Gloved, wet hands pull out a gel cabinet's drawer by its front with up to 35 N, and 1,000 fronts a year are needed to IEC 61010-1. It screws to a 404 x 100 mm plate, the middle of whose front face is the datum, with 4.2 mm tapping screws at (±120, -22/-6). The cabinet's frame has a recess for it with a floor 32.5 mm behind the datum, a lower edge at z -97.5, an upper edge at z 59.5 in the middle and about 39 at the sides, and a land 408 mm wide from z -52 upward that stands to 7.5 mm behind the datum; the sides run flush with the frame, 234 mm from the middle at the bottom and 263 mm at the top, and the face continues the door's raised pad, 370 mm wide, and spine, 145 mm wide.

The grip shapes this part. Below the end of the spine the face is set back between two lobes of the pad, and an opening in the spine's lower end, about 100 mm wide and with about 20 mm of depth, lets four gloved fingers hook up behind it. Toward its corners the spine's underside curves down, so the cut for the opening starts as low as z -15: from z -9 it would break through over only about 80 mm and leave a feather edge at each end. The hand pulls on a solid edge, so a wet glove needn't rely on friction.

A bowed face with a hollow back and bosses calls for injection moulding. It is flame-retardant ABS in 3.5 mm walls, with 1° of draft on the seam walls and 2.5° on the sides of the raised fields.

The front is 152 mm high in the middle and keeps a 2.5 mm seam to the recess and to the door above. Its rear edge stops 2 mm short of the recess floor, and the top wall is stepped forward to pass 3 mm ahead of the frame's land. Four 8.4 mm bosses with 3.4 mm pilots meet the plate. The fingers pull at about z -3, 11 mm above the middle of the bosses, so of a 35 N pull the upper two carry 35 x 19 / 16 = 42 N, about 21 N each, and the lower two are pressed to the plate. 4.2 mm screws in ABS hold that easily.

CAD program (CadQuery, mm):

```python
"""Drawer front; x runs across, -y toward the user and z up. The brief's datum lies at (0, -39.5, 203)."""

import math
import cadquery as cq


def pairs(x, *others):
    """Places on both sides of the middle."""
    return [(side * x, other) for other in others for side in (-1, 1)]


SHEET = 1.5
FOAM = 5
SQUEEZE = 1.5
PILOT = 3.4
WALL, DRAFT, SEAM_DRAFT, GAP = 3.5, 2.5, 1, 2.5
RIM_Y, JAMB_Y, POCKET_Y = 12, -32, -7  # the rim of the cabinet's frame, and its floors behind door and drawer front
BOW_X = 320  # rows of a bowed face: z, y in the middle, y at BOW_X
FACE_BOW = ((40, -20, 4), (150, -56, -24), (260, -73, -31), (400, -79, -31), (520, -72, -26), (630, -58, -17), (750, -38, -2), (880, -23, 8), (980, -14, 14))
SPINE_BOW = ((150, -74, -20), (260, -90, -36), (400, -97, -43), (630, -80, -26), (800, -57, -3), (980, -40, 14))
FIELDS = {"face": (FACE_BOW, 0, 11), "pad": (FACE_BOW, 9, 9), "spine": (SPINE_BOW, 0, 8)}  # bow, lift, edge radius
DRAWER_BOTTOM, SEAM_Z, SEAM_R, DROOP_X = 108, 260, 12000, 190
DOOR_Y, DRAWER_Y = JAMB_Y - 3, POCKET_Y - 2  # their rear edges
DISH_X, DISH_Y = 90, -55  # the face is dished behind the drawer's grip
DRAWER_WAY = (0, 203, 388, 84)
BEAD_H = 2.5
PLATE_Y = JAMB_Y - BEAD_H - FOAM + SQUEEZE  # back of the plate that the front screws to
BOSS_D = 8.4
FRONT_SCREWS = pairs(120, 181, 197)


def frame(x, z, width, height, out=0, radius=6):
    """A rounded rectangle, grown by out."""
    return (
        cq.Workplane("XY")
        .center(x, z)
        .rect(width - 2 * radius, height - 2 * radius)
        .offset2D(radius + out)
        .val()
    )


def prism(wire, y, draft, length=115, grow=0):
    """An outline (x, z), grown all round, set upright at y and drawn forward; the draft narrows it."""
    if grow:
        wire = wire.offset2D(grow, "intersection")[0]
    return (
        cq.Workplane("XY")
        .add(wire)
        .toPending()
        .extrude(length, taper=draft)
        .rotate((0, 0, 0), (1, 0, 0), 90)
        .translate((0, y, 0))
    )


def bend(start, tangent, end):
    """The radius of the arc that leaves start along a unit tangent and runs to end."""
    dx, dz = end[0] - start[0], end[1] - start[1]
    return (dx**2 + dz**2) / (2 * abs(tangent[0] * dz - tangent[1] * dx))


def outline(name):
    """The outline of a field, or the seam round the drawer front; (x, z)."""
    s = cq.Workplane("XY")
    at, radii = [], []
    if name == "face":
        at, radii = [(226, 69), (281, 317), (272, 480), (206, 635), (40, 910)], [16, 30, 30, 60, 16]
        left = [(-x, z) for x, z in at]
        s = (
            s.polyline([*left[3::-1], *at[:4]])
            .radiusArc(at[4], -1300)
            .lineTo(*left[4])
            .radiusArc(left[3], -1300)
            .close()
        )
    elif name == "pad":
        at, radii, waist = [(58, 210), (66, 150), (181, 150), (103, 754)], [6, 24, 28, 14], (194, 440)
        left = [(-x, z) for x, z in at]
        lower, upper = bend(waist, (0, -1), at[2]), bend(waist, (0, 1), at[3])
        s = (
            s.polyline([*left[2::-1], *at[:3]])
            .radiusArc(waist, -lower)
            .radiusArc(at[3], -upper)
            .lineTo(*left[3])
            .radiusArc((-waist[0], waist[1]), -upper)
            .radiusArc(left[2], -lower)
            .close()
        )
    elif name == "spine":
        at, radii, waist = [(71, 186), (39, 964)], [15, 15], (84, 490)
        left = [(-x, z) for x, z in at]
        lower, upper = bend(waist, (0, -1), at[0]), bend(waist, (0, 1), at[1])
        s = (
            s.moveTo(*left[0])
            .threePointArc((0, 194), at[0])
            .radiusArc(waist, -lower)
            .radiusArc(at[1], -upper)
            .lineTo(*left[1])
            .radiusArc((-waist[0], waist[1]), -upper)
            .radiusArc(left[0], -lower)
            .close()
        )
    else:
        turn = DROOP_X / SEAM_R
        x, z = SEAM_R * math.sin(turn), SEAM_Z - SEAM_R * (1 - math.cos(turn))
        droop = bend((x, z), (math.cos(turn), -math.sin(turn)), (285, 225))
        s = (
            s.polyline([(-285, 225), (-285, DRAWER_BOTTOM), (285, DRAWER_BOTTOM), (285, 225)])
            .radiusArc((x, z), -droop)
            .threePointArc((0, SEAM_Z), (-x, z))
            .radiusArc((-285, 225), -droop)
            .close()
        )
    face = cq.Face.makeFromWires(s.val())
    for (x, z), r in zip(at, radii):
        face = face.fillet2D(r, [v for v in face.Vertices() if math.hypot(abs(v.X) - x, v.Y - z) < 0.01])
    return face.outerWire()


def bow(rows, lift):
    """All that lies behind a bowed face, moved forward by lift."""
    sections = [
        cq.Workplane("XY", origin=(0, 0, z))
        .bezier([(-BOW_X, side - lift), (0, 2 * middle - side - lift), (BOW_X, side - lift)])
        .lineTo(BOW_X, 60)
        .lineTo(-BOW_X, 60)
        .close()
        .val()
        for z, middle, side in rows
    ]
    return cq.Workplane(obj=cq.Solid.makeLoft(sections))


def field(name, inset):
    """One raised field with its rounded edge; with an inset, the room behind it."""
    rows, lift, radius = FIELDS[name]
    body = prism(outline(name), RIM_Y, DRAFT, grow=-inset).intersect(bow(rows, lift - inset))
    front = max(body.faces("%BSPLINE").vals(), key=lambda f: f.Area())
    return body.newObject(front.Edges()).fillet(radius - inset)


def bosses(points, y, d=BOSS_D, pilot=PILOT):
    """Screw bosses from y forward to the wall."""
    length = 75
    slope = length * math.tan(math.radians(0.5))
    boss = cq.Solid.makeCone(d / 2, d / 2 + slope, length).cut(
        cq.Solid.makeCone(pilot / 2, pilot / 2 - slope, length)
    )
    return (
        cq.Workplane("XZ", origin=(0, y, 0))
        .pushPoints(points)
        .eachpoint(lambda loc: boss.moved(loc), True)
    )


def drawer_jamb(out):
    """The land round the drawer's way; it runs up into the door's jamb."""
    x, z, width, height = DRAWER_WAY
    return frame(x, z + 60, width, height + 120, 10 + out)


def drawer_face(inset):
    """The fields of the drawer front; between the lobes of the pad the face is set back for the fingers."""
    return (
        field("face", inset)
        .cut(prism(frame(0, 170, 2 * DISH_X, 90), DISH_Y + inset, 0.5, 30))
        .union(field("pad", inset))
        .union(field("spine", inset))
    )


def drawer_front_forms():
    """The drawer front's outside, and the room in it."""
    outside = drawer_face(0).intersect(prism(outline("drawer"), DRAWER_Y, SEAM_DRAFT))
    room = (
        drawer_face(WALL)
        .intersect(prism(outline("drawer"), DRAWER_Y, SEAM_DRAFT, grow=-WALL))
        .cut(bosses(FRONT_SCREWS, PLATE_Y - SHEET))
        # fingers reach up behind the end of the spine; the cut starts below the spine's drooping corners
        .union(prism(frame(0, 197, 100, 18, radius=3), DRAWER_Y, 1).intersect(bow(SPINE_BOW, -5)))
    )
    return outside, room


def jamb_notch():
    """The drawer front's top wall steps round the jamb."""
    return prism(drawer_jamb(GAP), DRAWER_Y, 3, DRAWER_Y - DOOR_Y)


outside, room = drawer_front_forms()
result = outside.cut(room).cut(jamb_notch())
```
